Operators teach a robot with a hand-held touch panel, held in both hands for long spells. Design its rear housing.

- Datum: middle of the upper edge, on the back face.
- Front: a 330 × 205 × 3 mm frame closes it, held by eight M4 screws at x = ±80 and ±158, 7 mm inside the upper and lower edges. Panel with frame: 32 mm thick.
- A display hangs behind the frame: glass 305 × 178 × 5, with a 140 × 70 × 10 box behind its middle.
- Upper edge: emergency stop (16 mm thread, 32 deep) at x = 120; D-sub video socket at x = 0; M12 socket at x = −50.
- A three-position enabling switch, 16 mm thread and 26 deep, lies under the left hand's fingers.
- The back stays flat for 45 mm each side of the middle, where a holder supports it.
- The frame comes off for repair, repeatedly.
- Quantity: 150 a year.

At 150 a year a mould for a shape this size does not pay, so the case is printed in PA12 powder and dyed black. Printing also allows hollow grips in one piece with the tub.

The tub is 29 mm deep with 3 mm walls. Each grip is 48 mm wide, stands 24 mm behind the back and has 8 mm rounded edges for the fingers. Its hollow opens into the tub, which gives the 26 mm enabling switch its depth without thickening the whole panel.

The grips sit at x = ±133, leaving 218 mm of flat back between them for the holder.

Eight Ø10 bosses take threaded inserts, since screws driven straight into nylon would wear out their holes. In a hole as wide as the insert its knurl would find nothing to bite. The holes are therefore Ø5.6, the usual size for an M4 heat-set insert 8 mm long and about 6 mm across, which gives the knurl about 0.4 mm on the diameter; that leaves 2.2 mm of boss round each hole. Four ribs, 7 mm high, stiffen the large flat back and stop 4 mm short of the display's box. The upper edge is pierced for the stop button and both sockets.

The part in CadQuery (millimetres):

```python
"""Pendant case. A tub with a hollow grip for each hand."""

import cadquery as cq


def corners(x, y, centre=(0, 0)):
    return [(centre[0] + i * x, centre[1] + j * y) for i in (-1, 1) for j in (-1, 1)]


LEAD = 0.5  # what the radius round the back has over the wall
EDGE = 1  # how far a grip's outside runs into the back
CLEARANCE = {3: 3.4, 4: 4.5, 5: 5.5, 6: 6.6, 8: 9, 10: 11, 12: 13.5, 16: 17.5}
WINDOW_R = 2
VIDEO_WINDOW = (17.5, 9.5)
VIDEO_POSTS = 12.5
PENDANT_W, PENDANT_H, PENDANT_T, PENDANT_R, PENDANT_WALL, BEZEL_T = 330, 205, 32, 8, 3, 3
CASE_H = PENDANT_T - BEZEL_T
BEZEL_SCREWS, CASE_BOSS_R = corners(PENDANT_W / 2 - 7, PENDANT_H / 2 - 7, (0, -PENDANT_H / 2)) + corners(80, PENDANT_H / 2 - 7, (0, -PENDANT_H / 2)), 5
GRIP_X, GRIP_W, GRIP_H, GRIP_R, GRIP_LINE = 133, 48, 24, 8, (-PENDANT_H + 5, -PENDANT_H + 10, -90, -60)  # where it leaves the back, begins, ends and comes back
STOP_BUTTON_X, PENDANT_PORT_X, PENDANT_PORT_Z, ENABLING_Y, CASE_RIBS = 120, -50, 15, -120, (-98, -28, 28, 98)
INSERT = (4, 5.6, 8)  # thread, hole, length; its knurl is about 6 across
PORT_HOLE = 12.2
RELEASE_HOLE = 16.2


def at_height(a, b, z):
    return a[0] + (b[0] - a[0]) * (z - a[1]) / (b[1] - a[1]), z


def grip_form(wall=0.0):
    """A grip's outside, or with wall its hollow. It runs on into the case."""
    leaves, begins, ends, returns = GRIP_LINE
    foot, toe = (begins, -GRIP_H), (ends, -GRIP_H)
    line = [at_height(foot, (leaves, 0), GRIP_H), foot, toe, at_height(toe, (returns, 0), GRIP_H)]
    profile = cq.Workplane("YZ").polyline(line).close()
    if wall:
        profile = profile.offset2D(-wall)
    above = (
        cq.Workplane("XY", origin=(0, -PENDANT_H / 2, max(wall, EDGE)))
        .box(2 * GRIP_W, 2 * PENDANT_H, 2 * GRIP_H, centered=(True, True, False))
    )
    return (
        profile.extrude(GRIP_W / 2 - wall, both=True)
        .edges("|X").fillet(GRIP_R + 2 - wall)
        .faces("<X or >X").edges().fillet(GRIP_R - wall)
        .cut(above)
    )


def pendant_block(low, inset=0):
    """The pendant's outline, from low up to the top of the case."""
    return (
        cq.Workplane("XY", origin=(0, -PENDANT_H / 2, low))
        .box(PENDANT_W - 2 * inset, PENDANT_H - 2 * inset, CASE_H - low, centered=(True, True, False))
        .edges("|Z").fillet(PENDANT_R - inset)
    )


case = pendant_block(0).faces("<Z").edges().fillet(PENDANT_WALL + LEAD)
for x in (-GRIP_X, GRIP_X):
    case = case.union(grip_form().translate((x, 0, 0)))
case = case.cut(pendant_block(PENDANT_WALL, PENDANT_WALL))
for x in (-GRIP_X, GRIP_X):
    case = case.cut(grip_form(PENDANT_WALL).translate((x, 0, 0)))

bosses = (
    cq.Workplane("XY", origin=(0, 0, PENDANT_WALL))
    .pushPoints(BEZEL_SCREWS)
    .circle(CASE_BOSS_R)
    .extrude(CASE_H - PENDANT_WALL)
)
ribs = (
    cq.Workplane("XY", origin=(0, 0, PENDANT_WALL))
    .pushPoints([(x, -PENDANT_H / 2) for x in CASE_RIBS])
    .rect(2, PENDANT_H - 2 * PENDANT_WALL)
    .extrude(10 - PENDANT_WALL)
)
case = case.union(bosses).union(ribs)

insert_holes = (
    cq.Workplane("XY", origin=(0, 0, CASE_H))
    .pushPoints(BEZEL_SCREWS)
    .circle(INSERT[1] / 2)
    .extrude(-(INSERT[2] + 1))
)
enabling_hole = (
    cq.Workplane("XY", origin=(-GRIP_X, ENABLING_Y, -GRIP_H))
    .circle(RELEASE_HOLE / 2)
    .extrude(PENDANT_WALL)
)
case = case.cut(insert_holes).cut(enabling_hole)

# the pendant's upper edge
upper_edge = cq.Plane(origin=(0, 0, PENDANT_PORT_Z), xDir=(1, 0, 0), normal=(0, -1, 0))
for x, diameter in (
    (STOP_BUTTON_X, RELEASE_HOLE),
    (PENDANT_PORT_X, PORT_HOLE),
    (-VIDEO_POSTS, CLEARANCE[3]),
    (VIDEO_POSTS, CLEARANCE[3]),
):
    case = case.cut(cq.Workplane(upper_edge).center(x, 0).circle(diameter / 2).extrude(PENDANT_WALL))
video_window = (
    cq.Workplane(upper_edge)
    .rect(*VIDEO_WINDOW)
    .extrude(PENDANT_WALL)
    .edges("|Y").fillet(WINDOW_R)
)
case = case.cut(video_window)

result = case
```
